The servo that moves an aircraft's right elevon is reached through an opening in the wing's lower skin, which must be closed flush and hold the servo in place. The servo's output axis runs outboard and 21° aft; places are measured along it and square to it, from the middle of the servo arm's thickness. From there the opening runs 18 mm forward, 32 mm aft, 43 mm inboard and 6 mm outboard; the servo's two ears have screw holes 20 mm inboard, at 11.5 mm forward and 25.5 mm aft, their undersides lie 1 mm below the axis, the servo's case between them runs from 8 mm forward to 22 mm aft and down to 5 mm below the axis, and the slightly curved outer skin lies about 9 mm below it. A 2 mm thick, 5.6 mm wide arm comes down through the skin at the axis and swings 20° each way from a line leaning 16° aft. Tapping screws of 2.2 mm go up through the ears into a seat above; rain and airflow pass outside, and 100 are wanted a year.

One pair of screws can hold both servo and cover if the cover reaches up to the servo's ears. So I give a 1 mm plate two bosses, 6.6 mm across, that end 1 mm below the axis, just where the ears begin. Each clears the servo's case by only 0.2 mm as drawn, and sintering can vary by 0.3 mm, so a boss may foul the case. They must shrink to 6.2 mm across, which leaves 0.4 mm there and a 0.75 mm wall round the screw heads, and stay unpainted. The screws clamp ear and boss together.

Their heads sit in 4.7 mm recesses, 3 mm below the axis, well inside the skin line. Nothing stands in the airflow, and short screws suffice.

The plate follows the wing's curve and measures 49 × 48 mm, which leaves 0.5 mm all round. Curve and deep bosses in one small piece suit sintered PA12, painted like the wing.

The arm's slot runs from 6 mm ahead of the axis to 14 mm behind and is 3.6 mm wide. That leaves 0.8 mm on each side of the arm and at least 2 mm at both ends of its swing.

The part in CadQuery (millimetres):

```python
"""Right servo cover, drawn in its place on the aircraft: x runs aft from the nose, y to the right wing, z up from the propeller's axis.

SERVO_FRAME lies on the servo's output axis, at the middle of its arm: x aft and square to the axis, y outboard along it, z up.
"""

import math
import cadquery as cq

UPPER, LOWER = 1, -1
BOND = 0.1
CLEAR = 2.4
WALL, MID = 1.0, 4  # WALL: the plate's thickness; MID: height of the wing root's trailing edge
SKIN, THICK, REFLEX = 0.6, 0.0475, 0.09
ROOT, TIP = (205, 335, 22, 746, MID), (1420, 940, 11, 1171, 18)  # y, leading x, z, trailing x, z
HINGE_U = 0.73
ELEVON_Y = (928, 1393)
HINGE_DEPTH = 2.4
HORN_AT = 250
SERVO_AT = (-50, -11)
SERVO_TILT = 6
SERVO, SERVO_BAY = (30, 34, 10), (-18, -43, 32, 6)


def steps(a, b, count):
    return [a + (b - a) * k / count for k in range(count + 1)]


def swell(u):
    """NACA four-digit thickness, 1 at its greatest."""
    return 2.969 * math.sqrt(u) - 1.26 * u - 3.516 * u ** 2 + 2.843 * u ** 3 - 1.036 * u ** 4


def wing(u, y, side):
    t = (y - ROOT[0]) / (TIP[0] - ROOT[0])
    x0, z0, x1, z1 = [a + (b - a) * t for a, b in zip(ROOT[1:], TIP[1:])]
    chord = x1 - x0
    camber = chord * REFLEX * u * (1 - u) * (0.85 - u)
    half = THICK * chord * swell(u) + SKIN * u + BOND
    return cq.Vector(x0 + chord * u, y, z0 + (z1 - z0) * u + camber + side * half)


def normal(u, y, side):
    p = wing(u, y, side)
    return (wing(u + 1e-5, y, side) - p).cross(wing(u, y + 0.1, side) - p).normalized() * side


def height(x, y, side, depth=0):
    front, back = wing(0, y, UPPER).x, wing(1, y, UPPER).x
    u = (x - front) / (back - front)
    return wing(u, y, side).z - depth / normal(u, y, side).z


def section(y, x0, x1, depth):
    """The wing's outline at y from x0 to x1, depth under both skins."""
    xs = [x0 + (x1 - x0) * f ** 1.5 for f in steps(0, 1, 12)]
    upper = [cq.Vector(x, y, height(x, y, UPPER, depth)) for x in xs]
    lower = [cq.Vector(x, y, height(x, y, LOWER, depth)) for x in reversed(xs)]
    return cq.Wire.assembleEdges([
        cq.Edge.makeSpline(upper, parameters=list(range(len(upper)))),
        cq.Edge.makeLine(upper[-1], lower[0]),
        cq.Edge.makeSpline(lower, parameters=list(range(len(lower)))),
        cq.Edge.makeLine(lower[-1], upper[0]),
    ])


def core(depth, spans):
    """What fills the section, depth under both skins, through spans (y, front x, back x)."""
    return cq.Solid.makeLoft([section(*s, depth) for s in spans])


def hinge_point(y):
    return wing(HINGE_U, y, UPPER) - cq.Vector(0, 0, HINGE_DEPTH)


def elevon_frame():
    """y outboard along the hinge line, x aft in the plane of the elevon's upper skin."""
    way, middle = hinge_point(ELEVON_Y[1]) - hinge_point(ELEVON_Y[0]), sum(ELEVON_Y) / 2
    up = (wing(1, middle, UPPER) - wing(HINGE_U, middle, UPPER)).cross(way)
    return cq.Plane(hinge_point(ELEVON_Y[0]), xDir=way.cross(up), normal=up)


ELEVON = elevon_frame()
tilt = math.radians(SERVO_TILT)
SERVO_FRAME = cq.Plane(
    ELEVON.toWorldCoords((SERVO_AT[0], HORN_AT, SERVO_AT[1])),
    xDir=ELEVON.xDir * math.cos(tilt) + ELEVON.zDir * math.sin(tilt),
    normal=ELEVON.zDir * math.cos(tilt) - ELEVON.xDir * math.sin(tilt),
)


def pegs(d, z0, z1):
    return cq.Workplane(SERVO_FRAME).workplane(offset=z0).pushPoints(SERVO_EARS).circle(d / 2).extrude(z1 - z0)


SERVO_EARS = [(x, -3 - SERVO[1] / 2) for x in (-11.5, SERVO[0] - 4.5)]
BAY_SPANS = [(SERVO_FRAME.origin.y + y, SERVO_FRAME.origin.x - 42, SERVO_FRAME.origin.x + 44) for y in steps(-60, 20, 2)]

x0, y0, x1, y1 = SERVO_BAY
result = (
    cq.Workplane(SERVO_FRAME)
    .workplane(offset=-1)
    .center((x0 + x1) / 2, (y0 + y1) / 2)
    .rect(x1 - x0 - 1, y1 - y0 - 1)
    .extrude(-15)
    .edges(cq.selectors.ParallelDirSelector(SERVO_FRAME.zDir))
    .fillet(2.5)
    .cut(core(WALL, [(y, a - 2, b + 2) for y, a, b in BAY_SPANS]))
    .union(pegs(6.6, -15, -1))
    .intersect(core(0, BAY_SPANS))
    .cut(pegs(4.7, -16, -3))
    .cut(pegs(CLEAR, -16, 0))
    .cut(cq.Workplane(SERVO_FRAME).center(4, 0).rect(20, 3.6).extrude(-16))
)
```
